Please design the rear top cover of a spraying drone, over its power electronics. Origin: aircraft centre, y rearward, heights from the floor.

In front is a hinged battery lid, 176 mm wide, top at 709, upper corners bevelled 25 x 22 mm. It ends at y = 95.6. Its sides reach down to 684, where this cover must stop them when the lid is pressed shut. What leaks through that seam must not reach the electronics. The lid's latch sits at y = 106 on a 20 x 12 mm stem, slides 6 mm rearward and is returned by a spring 6 mm in diameter and 16 mm long. The shut lid pushes up on it with 10 N.

Fixings available: M4 posts at (±75, 114), tops at 690.5, and the lower frame plate's rear edge at y = 206, from 578.5 to 581. The upper plate's top is at 650.5 and ends at y = 209. A 12 x 70 mm aerial sticks inside the rear wall. Service takes the cover off often. 100 yearly.

The aerial rules out metal, and 100 a year of a shell with pockets and a gutter rules out a mould. It is printed in PA12 with 2.2 mm walls and painted.

The skin starts at y = 96.4, 0.8 mm behind the lid, keeps the lid's section to 134, then falls to 662 at the rear face, y = 222. Its sides stop at 654, over the upper plate; the rear wall goes on down to 576.

A gutter reaches forward under the lid's seam to y = 89.5 and leads water down both sides. A floor closes the gap behind the lower plate. Two sills, with their tops at 684, stop the lid's sides when it is pressed shut.

Only two screws hold it, in wells over the posts. At the bottom, two forks with 2.9 mm slots grip the 2.5 mm plate by 6 mm. The cover is lowered, then pushed forward.

The latch's slot is 18 mm long: the 12 mm stem plus its 6 mm travel, so its ends are the stops. A 6.6 mm bore behind it guides the spring.

The part in CadQuery (millimetres):

```python
"""Tail cover."""

import math
import cadquery as cq

PLATE = 2.5
DECK, ROOF = 581, 648  # top of the lower plate, underside of the upper one
BELLY, ROOF_TOP = DECK - PLATE, ROOF + PLATE
DECK_Y = 206
CLEAR = {3: 3.4, 4: 4.5, 5: 5.5, 6: 6.6}
WALL = 2.2
SEAM = 0.4
SPINE_X, SPINE_Z = 88, 709
SKIRT_Z = 575
END_Y = 212
GROOVE, LATCH_FIELD = (1.2, 0.8), 28  # the groove round the latch: wide, deep; and how far it reaches back from the cover's front edge
NOSE_LOW = 386
LID_BACK = 96
LID_LOW = 684
TAIL_BROW = 134
TAIL_Y = 222
TAIL_Z = 662
LID_TONGUE = 76
GUTTER_Y = 89.5
GUTTER = (4.5, 8.5, 11)
POST_XY = [(s * 75, 114) for s in (-1, 1)]
POST_H = 40
LATCH_Y = 106
LATCH_TRAVEL = 6
LATCH_GUIDE = 11
SPRING_L = 16
SPINE_CUT, SPINE_R = (25, 22), 10
POST_TOP = ROOF_TOP + POST_H
STEM = (20, 12)


def both(half):
    """Half an outline, and its mirror image across the second axis."""
    return [*half, *[(-a, b) for a, b in reversed(half)]]


def block(x0, x1, y0, y1, z0, z1):
    return cq.Workplane("XY", origin=(x0, y0, z0)).box(x1 - x0, y1 - y0, z1 - z0, centered=False)


def spine_section(y, top, w=0):
    """The cover's section at y: an oblong with chamfered, rounded corners."""
    a, b = SPINE_CUT
    k = 1 - w * (a + b - math.hypot(a, b)) / (a * b)  # the chamfers shrink as the wall draws the outline in
    a, b = a * k, b * k
    half, low, top = SPINE_X - w, NOSE_LOW + w, top - w
    points = both([(half - a, low), (half, low + b), (half, top - b), (half - a, top)])
    section = cq.Sketch().polygon([*points, points[0]])
    if w < SPINE_R:
        section = section.vertices().fillet(SPINE_R - w).reset()
    return section.moved(cq.Location(cq.Vector(0, 0, -y)))


def spine(y0, y1, w):
    return cq.Workplane("XZ").placeSketch(spine_section(y0, SPINE_Z, w)).extrude(y0 - y1)


def cover(front, w):
    return (
        cq.Workplane("XZ")
        .placeSketch(
            spine_section(front, SPINE_Z, w),
            spine_section(TAIL_BROW, SPINE_Z, w),
            spine_section(TAIL_Y - w, TAIL_Z, w),
        )
        .loft(ruled=True)
    )


def screw_wells(body, spots, skin):
    for x, y in spots:
        seat = cq.Workplane("XY", origin=(x, y, POST_TOP))
        body = (
            body.union(seat.circle(14 / 2).extrude(30).intersect(skin))
            .cut(seat.workplane(offset=2.5).circle(9.5 / 2).extrude(30))
            .cut(seat.circle(CLEAR[4] / 2).extrude(30))
        )
    return body


def make_tail():
    front, low = LID_BACK + SEAM, SPINE_Z - LATCH_GUIDE
    tail = cover(front, 0).cut(cover(front, WALL))

    # leads what runs in at the lid's seam down both sides, clear of the electronics
    lip, floor, under = GUTTER
    gutter = (
        spine(GUTTER_Y, front, lip)
        .union(spine(front, front + WALL, 1))
        .cut(spine(GUTTER_Y + 1.6, front, 0).cut(spine(GUTTER_Y, front, floor)))
        .cut(spine(GUTTER_Y, front + WALL, under))
    )
    tail = (
        tail.union(gutter)
        .cut(block(-100, 100, GUTTER_Y, TAIL_Y, NOSE_LOW, SKIRT_Z + 1))
        .cut(block(-100, 100, GUTTER_Y, END_Y - WALL, NOSE_LOW, ROOF_TOP + 3.5))
    )

    for s in (-1, 1):  # sills that the lid shuts on
        x0, x1 = sorted((s * (SPINE_X - WALL), s * SPINE_X))
        tail = tail.union(block(x0, x1, front - 14, front + 1, ROOF_TOP + 3.5, LID_LOW))

    tail = screw_wells(tail, POST_XY, spine(front, TAIL_BROW, 1))

    stem_back = LATCH_Y + STEM[1] / 2
    tail = (
        tail.union(block(-STEM[0] / 2 - 6, STEM[0] / 2 + 6, front, stem_back + SPRING_L + 3, low, SPINE_Z - 1))
        .cut(block(-STEM[0] / 2 - 0.3, STEM[0] / 2 + 0.3, LATCH_Y - STEM[1] / 2, stem_back + LATCH_TRAVEL, low, SPINE_Z))
        .cut(
            cq.Workplane("XZ", origin=(0, LATCH_Y, low + 4.5))
            .circle(6.6 / 2)
            .extrude(-(STEM[1] / 2 + SPRING_L))
        )
    )

    wide, deep = GROOVE
    groove_floor = cq.Workplane("XY", origin=(0, front, SPINE_Z - deep))
    field = groove_floor.rect(LID_TONGUE, 2 * LATCH_FIELD).extrude(deep).edges("|Z").fillet(4)
    groove = (
        groove_floor.rect(LID_TONGUE + 2 * wide, 2 * (LATCH_FIELD + wide))
        .extrude(deep)
        .edges("|Z")
        .fillet(4 + wide)
        .cut(field)
    )
    tail = tail.cut(groove)

    # its floor shuts the gap behind the deck
    tail = tail.union(block(1 - SPINE_X, SPINE_X - 1, END_Y - WALL, TAIL_Y - 1, SKIRT_Z + 1, DECK))
    tail = tail.union(block(WALL + 0.3 - SPINE_X, SPINE_X - WALL - 0.3, DECK_Y + 0.3, END_Y, BELLY, DECK))

    for s in (-1, 1):  # forks that grip the lower plate's edge
        tail = tail.union(block(s * 30 - 6, s * 30 + 6, DECK_Y - 6, TAIL_Y - 1, SKIRT_Z + 1, DECK + 3))
    return tail.cut(block(-40, 40, DECK_Y - 6, DECK_Y + 0.3, BELLY - 0.2, DECK + 0.2))


result = make_tail()
```
